A grill's hood has a glass window. Design the seal that goes on each side of the pane, between glass and steel.

- The pane is toughened glass, 496 x 158 x 4 mm, with 5 mm corner radii.
- It sits between two steel sheets held 8 mm apart by fixed standoffs. Each sheet has an opening of 476 x 138 mm, centred on the pane.
- The glass must not touch metal or rattle, and must be free to slide, since steel grows more than glass.
- The seal should not show in the opening.
- Hood temperatures up to 400 °C, with smoke and grease.
- 4,000 a year, two per grill.

At 400 °C rubber is out, silicone included. Glass-fibre felt good for 500 °C stays soft and lets the pane slide.

The standoffs leave (8 − 4) / 2 = 2 mm on each side of the glass. Felt 3 mm thick is squeezed by a third there, enough to hold the pane without rattling. The standoffs set the squeeze, so a heavy hand on the screws cannot load the glass.

The gasket is a closed frame. Outside it matches the pane, 496 x 158 mm. Inside it is 478 x 140 mm, 1 mm back from the opening's edge all round, so it stays out of sight. That leaves a 9 mm band on the glass.

One cutting die makes it in a single stroke, and the same piece fits both faces. A one-piece frame has no joints at the corners for smoke to find.

The model, in CadQuery:

```python
"""Window gasket."""

import cadquery as cq

WINDOW = (476, 138)
GLASS_LAP = 10
GASKET_T = 3


def rounded_plate(width, height, radius):
    return (
        cq.Workplane("XY")
        .box(width, height, GASKET_T)
        .edges("|Z")
        .fillet(radius)
    )


outer = rounded_plate(*(size + 2 * GLASS_LAP for size in WINDOW), 5)
opening = rounded_plate(*(size + 2 for size in WINDOW), 5)

result = outer.cut(opening)
```
